The housing holds a servo motor's rear bearing and resolver. Datum: its front joint face and the axis; distances run rearward.

- Stator: 111.94 × 5 mm spigot with a 109 × 1.5 O-ring, 120 mm outline with corners cut back to 38.5. Potted winding ends have a 63 mm bore.
- Four M5 tie screws at (±53.5, ±32), 5 kN each, heads seated at 7.
- Bearing 47 × 14, sliding, from -5; 280 N radially. A 46.6 × 39.2 spring washer fills the 1.5 mm behind it, which grows to 1.7 as the bearings' slack is taken up, and there pushes with 90 N.
- Resolver 36.8 × 16, its 40 × 2 rim ending at 29.1; three M3 clamps on a 46 circle.
- Shield at 28.9: two M3, 70 apart.
- Cover at 33: the same spigot, four M4 at (±32, ±53.5).
- Terminal box on top, 60 above the axis: two lead slots 19 × 7.5, at 17.5 and ±7.75; two M4 at 22 and ±17.
- Nameplate on one side: two 2 mm rivets, 51 apart.
- IP54; 5,000 yearly.

One casting has to line up bearing, resolver and stator, so all their seats are turned in it. A380 is die cast as a shell round a central hub, joined by a 3 mm web with six ribs in front and two behind.

The hub stands 5 mm out of the joint face, inside the winding's 63 mm bore, which saves that much length. Its bearing bore is 47.02 mm wide, so that the outer ring slides, and ends at 10.5 mm. The step down to the resolver's 36.82 mm bore is the spring washer's floor. The resolver's rim stands 0.2 mm proud of the hub, so the clamps bear on it.

Tie screws sink 26 mm from the rear, which leaves 7 mm under their heads. Pockets hollow the lobes against porosity. The lead slots are cut 15 mm deep and open the web, so leads pass straight through as the housing goes on. A milled pad keeps the top level despite the outer draft.

The model, in FreeCAD:

```python
"""Rear housing.

The front joint face lies at z = 0, with +Z toward the shaft end and +Y up, so z is negative behind that face.
BOX_AT and REAR_FRONT are stations on the whole motor, from its flange face."""

import math
import FreeCAD as App
import Part
from FreeCAD import Vector

FRAME = 120
RELIEF = 38.5  # the corners are cut back to here, for the heads of the mounting bolts
RELIEF_R = 10
EDGE_R = 1.2
FRONT_L = 38.5
FRONT_RING_L = 9
SHEET = 0.5
SHEETS = 110  # a sheet more or less brings the stack within 0.25 of its length
STACK_L = SHEETS * SHEET
REAR_RING_L = 21.5
REAR_L = 33
DRAFT = 0.75  # outer faces of the die castings
CORE_DRAFT = 2  # inner faces and bosses, but for the housings' cavities and ribs, which have CAVITY_DRAFT
CAST_R = 1.5  # inner corners
STACK_FRONT = -FRONT_L - FRONT_RING_L
STACK_REAR = STACK_FRONT - STACK_L
REAR_FRONT = STACK_REAR - REAR_RING_L
LEAD_IN = 0.5
SPIGOT_D = 112
SOCKET_DEPTH = 5.4
RING_BORE = 107
CAVITY_D, CAVITY_DRAFT = 111, 1.5
LOBE_FAR, LOBE_NEAR = 53.5, 32  # screws and pins lie in the eight lobes beside the corner reliefs
TIE_D = 5
TIE_SINK_D = 9
TIE_SINK = 26
POCKET_FAR, POCKET_SIDE, POCKET_TIP, POCKET_SLOPE = 57.6, 36, 14.5, 28  # three-cornered pockets keep the lobes' walls even
POCKET_R = 2
RIBS, RIB_T, RIB_R = 6, 3, 3
REAR_OD = 47
REAR_W = 14
SLIDE_PLAY = 0.02
WAVE_GAP = 1.5  # from the bore's floor to the outer ring, before the washer pushes that ring forward through the bearings' slack
REAR_HUB_D, REAR_HUB_OUT = 55, 5  # the hub stands out of the housing, under the winding ends
REAR_FLOOR = REAR_HUB_OUT - REAR_W - WAVE_GAP  # of the bearing's bore, from the housing's joint face
WEB_AT, WEB_T = 13.5, 3
REAR_RIB_H, REAR_POCKET = 7, 25.5
RESOLVER_HUB_D, RESOLVER_HUB_AT = 46, 28.9
BOSS_D = 7
RESOLVER_D = 36.8
RESOLVER_RIM_D, RESOLVER_RIM_T, RESOLVER_RIM_PLAY = 40, 2, 0.2
RESOLVER_PROUD = 0.2  # the rim stands above the hub, so that the clamps bear on it
CLAMP_CIRCLE, CLAMPS, CLAMP_ANGLE = 46, 3, 30
RESOLVER_SCREW = 3
RESOLVER_THREAD_DEPTH = 8
SHIELD_SPAN = 70
COVER_SCREW = 4
BOX_AT = -121
PAD_W = 72  # the flat on the housings' tops
BOX_SCREW = 4
BOX_SCREW_REAR = (-25, 17)  # along and across
WAY_AT, WAY_L, WAY_W, WAY_SIDE = -20.5, 19, 7.5, 4  # a slot for the phase leads, and one that the feedback plugs pass
WAY_DEPTH = 15  # into the rear housing, where they open its web: the stator's leads pass straight through as it goes on
RIVET_PITCH = 51
RIVET_D = 2
RIVET_L = 4
PITCH = {2.5: 0.45, 3: 0.5, 4: 0.7, 5: 0.8, 6: 1}
TAP_DRILL = {2.5: 2.05, 3: 2.5, 4: 3.3, 5: 4.2, 6: 5}
CLEARANCE = {2.5: 2.9, 3: 3.4, 4: 4.5, 5: 5.5}
CORNERS = [(1, 1), (-1, 1), (-1, -1), (1, -1)]
TIE_SPOTS = [(i * LOBE_FAR, j * LOBE_NEAR) for i, j in CORNERS]
PIN_SPOTS = [(i * LOBE_NEAR, j * LOBE_FAR) for i, j in CORNERS]
BOX_SPOTS = [(BOX_SCREW_REAR[0], j * BOX_SCREW_REAR[1]) for j in (-1, 1)]
POWER_WAY, SIGNAL_WAY = [(WAY_AT, j * (WAY_SIDE + WAY_W / 2)) for j in (-1, 1)]
SHIELD_SPOTS = [(i * SHIELD_SPAN / 2, 0) for i in (-1, 1)]


def tan(degrees):
    return math.tan(math.radians(degrees))


def polar(radius, degrees):
    return radius * math.cos(math.radians(degrees)), radius * math.sin(math.radians(degrees))


CLAMP_SPOTS = [polar(CLAMP_CIRCLE / 2, CLAMP_ANGLE + k * 360 / CLAMPS) for k in range(CLAMPS)]
NAMEPLATE_SEAT = App.Placement(Vector(-FRAME / 2 + REAR_L / 2 * tan(DRAFT), 0, -REAR_L / 2),
                               App.Rotation(Vector(0, 1, 0), -90 - DRAFT))


def line(a, b):
    return Part.LineSegment(a, b).toShape()


def arc(a, b, c):
    return Part.Arc(a, b, c).toShape()


def upside_down(shape, x=0, y=0, z=0):
    """The shape turned over about Y, with its origin moved to that point."""
    return shape.rotated(Vector(0, 0, 0), Vector(0, 1, 0), 180).translated(Vector(x, y, z))


def revolved(*corners):
    """A half section, revolved about Z. A corner is (radius, z)."""
    points = [Vector(r, 0, z) for r, z in corners]
    section = Part.Face(Part.makePolygon(points + points[:1]))
    return section.revolve(Vector(0, 0, 0), Vector(0, 0, 1), 360)


def rounded(corners, inset, z):
    """A counterclockwise outline at that height, drawn in by the inset. A corner is (x, y, fillet)."""
    arcs = []
    for k, (x, y, r) in enumerate(corners):
        corner = Vector(x, y, 0)
        last, following = corners[k - 1], corners[(k + 1) % len(corners)]
        before = (Vector(last[0], last[1], 0) - corner).normalize()
        after = (Vector(following[0], following[1], 0) - corner).normalize()
        middle = (before + after).normalize()
        half = before.getAngle(after) / 2
        center = corner + middle * (r / math.sin(half))
        outward = after.cross(before).z > 0
        size = (r - inset if outward else r + inset) / r
        reach = r / math.tan(half)
        points = (corner + before * reach, center - middle * r, corner + after * reach)
        arcs.append([center + (p - center) * size + Vector(0, 0, z) for p in points])
    edges = []
    for k, points in enumerate(arcs):
        edges += [line(arcs[k - 1][2], points[0]), arc(*points)]
    return Part.Wire(edges)


def drafted(corners, height, angle):
    """A drafted prism from z = 0 up, on a rounded outline."""
    return Part.makeLoft([rounded(corners, 0, 0), rounded(corners, height * tan(angle), height)], True, True)


def body_outline():
    """The square with relieved corners that every section of the body has."""
    quarter = [(FRAME / 2, RELIEF, EDGE_R), (RELIEF, RELIEF, RELIEF_R), (RELIEF, FRAME / 2, EDGE_R)]
    corners = []
    for c, s in ((1, 0), (0, 1), (-1, 0), (0, -1)):
        corners += [(c * x - s * y, s * x + c * y, r) for x, y, r in quarter]
    return corners


def drill_depth(thread, depth):
    return depth + 2 * PITCH[thread]


def blind_hole(d, depth):
    """A drilled hole from z = 0 down, with the drill's point."""
    return revolved((0, 0), (d / 2, 0), (d / 2, -depth), (0, -depth - d / 2 / tan(59)))


def tapped_hole(thread, depth):
    r, drilled = TAP_DRILL[thread] / 2, drill_depth(thread, depth)
    return revolved((0, 0), (thread / 2, 0), (thread / 2, -depth), (r, -depth), (r, -drilled), (0, -drilled - r / tan(59)))


def boss(d, height):
    """A drafted boss with a rounded foot, from z = 0 up."""
    r, foot = d / 2, d / 2 + 1.2
    stud = revolved((0, -1), (foot, -1), (foot, 0), (r + height * tan(CORE_DRAFT), 0), (r, height), (0, height))
    inner = [e for e in stud.Edges if abs(e.CenterOfMass.z) < 1e-4 and e.BoundBox.XLength < 2 * foot - 1]
    return stud.makeFillet(0.7, inner)


def lobe_pockets(end, depth):
    """Drafted pockets from z = 0 up, in the four lobes of the tie screws; a quarter turn takes them to the other four."""
    mouth = [(POCKET_FAR, POCKET_TIP, POCKET_R), (POCKET_FAR, end, POCKET_R),
             (POCKET_FAR - (end - POCKET_TIP) * tan(POCKET_SLOPE), end, POCKET_R)]
    pocket = drafted(mouth, depth, CAVITY_DRAFT)
    pocket = pocket.makeFillet(0.6, [e for e in pocket.Edges if e.BoundBox.ZMin > depth - 0.01])
    pair = [pocket, pocket.mirror(Vector(0, 0, 0), Vector(0, 1, 0))]
    return Part.makeCompound(pair + [p.mirror(Vector(0, 0, 0), Vector(1, 0, 0)) for p in pair])


def socket():
    """The room for a spigot, with a lead-in for its O-ring, from z = 0 down."""
    r, inner = SPIGOT_D / 2, RING_BORE / 2
    return revolved((inner, 0), (r + LEAD_IN, 0), (r, -2 * LEAD_IN), (r, -SOCKET_DEPTH), (inner, -SOCKET_DEPTH))


def sector(wall, foot, angle, inset, z):
    """The rounded outline between two ribs at that angle, drawn in by the inset."""
    across = RIB_T / 2 + RIB_R
    near = []
    for reach, way in ((foot + RIB_R, -1), (wall - RIB_R, 1)):
        center = Vector(math.sqrt(reach ** 2 - across ** 2), across, 0)
        to_rib, to_circle = Vector(0, -1, 0), center * (way / reach)
        directions = [to_rib, (to_rib + to_circle).normalize(), to_circle]
        near += [center + d * (RIB_R - inset) for d in directions[::way]]
    c, s = polar(1, angle)
    far = [Vector(p.x * c + p.y * s, p.x * s - p.y * c, 0) for p in reversed(near)]
    outer, inner = [Vector(*polar(r, angle / 2), 0) for r in (wall - inset, foot + inset)]
    p = [q + Vector(0, 0, z) for q in near + far]
    outer, inner = outer + Vector(0, 0, z), inner + Vector(0, 0, z)
    return Part.Wire([arc(p[0], p[1], p[2]), line(p[2], p[3]), arc(p[3], p[4], p[5]), arc(p[5], outer, p[6]),
                      arc(p[6], p[7], p[8]), line(p[8], p[9]), arc(p[9], p[10], p[11]), arc(p[11], inner, p[0])])


def well(hub, hub_top, rib_top, floor, ribs):
    """The drafted room inside a housing, from its mouth at z = 0 up to its floor; a hub of that diameter and its ribs are left standing."""
    wall, foot = CAVITY_D / 2 - rib_top * tan(CAVITY_DRAFT), hub / 2 + (rib_top - hub_top) * tan(CAVITY_DRAFT)
    angle = 360 / ribs
    room = Part.makeLoft([sector(wall, foot, angle, 0, rib_top),
                          sector(wall, foot, angle, (floor - rib_top) * tan(CAVITY_DRAFT), floor)], True, True)
    room = room.makeFillet(CAST_R, [e for e in room.Edges if e.BoundBox.ZMin > floor - 0.01])
    rooms = [room.rotated(Vector(0, 0, 0), Vector(0, 0, 1), k * angle) for k in range(ribs)]
    mouth = revolved((CAVITY_D / 2, 0), (wall, rib_top), (foot, rib_top), (hub / 2, hub_top), *([(0, hub_top), (0, 0)] if hub_top else []))
    return mouth.multiFuse(rooms)


def lead_way(x, y):
    """A slot for leads, from z = 0 down."""
    r = WAY_W / 2
    half = WAY_L / 2 - r
    a, b, c, d = Vector(-half, -r, 0), Vector(half, -r, 0), Vector(half, r, 0), Vector(-half, r, 0)
    way = Part.Wire([line(a, b), arc(b, Vector(half + r, 0, 0), c), line(c, d), arc(d, Vector(-half - r, 0, 0), a)])
    return Part.Face(way).extrude(Vector(0, 0, -WAY_DEPTH)).translated(Vector(x, y, 0))


def under_box(front):
    """The box's X and Y, on top of a housing whose origin lies at that station."""
    return App.Placement(Vector(0, FRAME / 2, BOX_AT - front), App.Rotation(Vector(1, 1, 1), -120))


def rear_casting():
    floor = REAR_L - WEB_AT - WEB_T
    casting = upside_down(drafted(body_outline(), REAR_L, DRAFT))
    pad = Part.makeBox(PAD_W, 2, REAR_L, Vector(-PAD_W / 2, FRAME / 2 - 2, -REAR_L))
    casting = casting.fuse(pad).removeSplitter()
    casting = casting.cut([
        upside_down(well(REAR_HUB_D, 0, WEB_AT - REAR_RIB_H, WEB_AT, RIBS)),
        upside_down(lobe_pockets(POCKET_SIDE, REAR_POCKET).rotated(Vector(0, 0, 0), Vector(0, 0, 1), 90)),
    ])
    rear = Vector(0, 0, -REAR_L)
    casting = casting.cut([
        well(RESOLVER_HUB_D, REAR_L - RESOLVER_HUB_AT, floor - REAR_RIB_H, floor, len(SHIELD_SPOTS)).translated(rear),
        lobe_pockets(POCKET_SIDE, TIE_SINK - 0.5).translated(rear),
    ])
    hub = Part.makeCone(REAR_HUB_D / 2, REAR_HUB_D / 2 - REAR_HUB_OUT * tan(CORE_DRAFT), REAR_HUB_OUT)
    stud = boss(BOSS_D, RESOLVER_HUB_AT - WEB_AT - WEB_T)
    studs = [upside_down(stud, x, y, floor - REAR_L) for x, y in CLAMP_SPOTS + SHIELD_SPOTS]
    return casting.multiFuse([hub] + studs).removeSplitter()


r, fit, rim = (REAR_OD + SLIDE_PLAY) / 2, (RESOLVER_D + SLIDE_PLAY) / 2, RESOLVER_RIM_D / 2 + RESOLVER_RIM_PLAY
floor, step = REAR_FLOOR, -RESOLVER_HUB_AT + RESOLVER_RIM_T - RESOLVER_PROUD
housing = rear_casting()
bore = revolved((0, REAR_HUB_OUT), (r + LEAD_IN, REAR_HUB_OUT), (r, REAR_HUB_OUT - LEAD_IN), (r, floor), (fit, floor), (fit, step + LEAD_IN), (fit + LEAD_IN, step),
                (rim, step), (rim, -REAR_L), (0, -REAR_L))
housing = housing.cut([socket(), bore, upside_down(socket(), z=-REAR_L)])

holes = []
for x, y in TIE_SPOTS:
    holes.append(Part.makeCylinder(TIE_SINK_D / 2, TIE_SINK, Vector(x, y, -REAR_L)))
    holes.append(Part.makeCylinder(CLEARANCE[TIE_D] / 2, REAR_L + 1, Vector(x, y, -REAR_L)))
for x, y in PIN_SPOTS:  # these open into the front pockets
    holes.append(Part.makeCylinder(COVER_SCREW / 2, REAR_L - REAR_POCKET + 1, Vector(x, y, -REAR_L)))
for x, y in CLAMP_SPOTS + SHIELD_SPOTS:
    holes.append(upside_down(tapped_hole(RESOLVER_SCREW, RESOLVER_THREAD_DEPTH), x, y, -RESOLVER_HUB_AT))
housing = housing.cut(holes)

box_holes = [lead_way(x, y) for x, y in (POWER_WAY, SIGNAL_WAY)]
box_holes += [Part.makeCylinder(BOX_SCREW / 2, WAY_DEPTH, Vector(x, y, -WAY_DEPTH)) for x, y in BOX_SPOTS]
housing = housing.cut([hole.transformed(under_box(REAR_FRONT).toMatrix()) for hole in box_holes])

rivet_holes = [blind_hole(RIVET_D, RIVET_L + 1).translated(Vector(0, j * RIVET_PITCH / 2, 0)) for j in (-1, 1)]
housing = housing.cut([hole.transformed(NAMEPLATE_SEAT.toMatrix()) for hole in rivet_holes])

result = housing
Part.show(result)
```
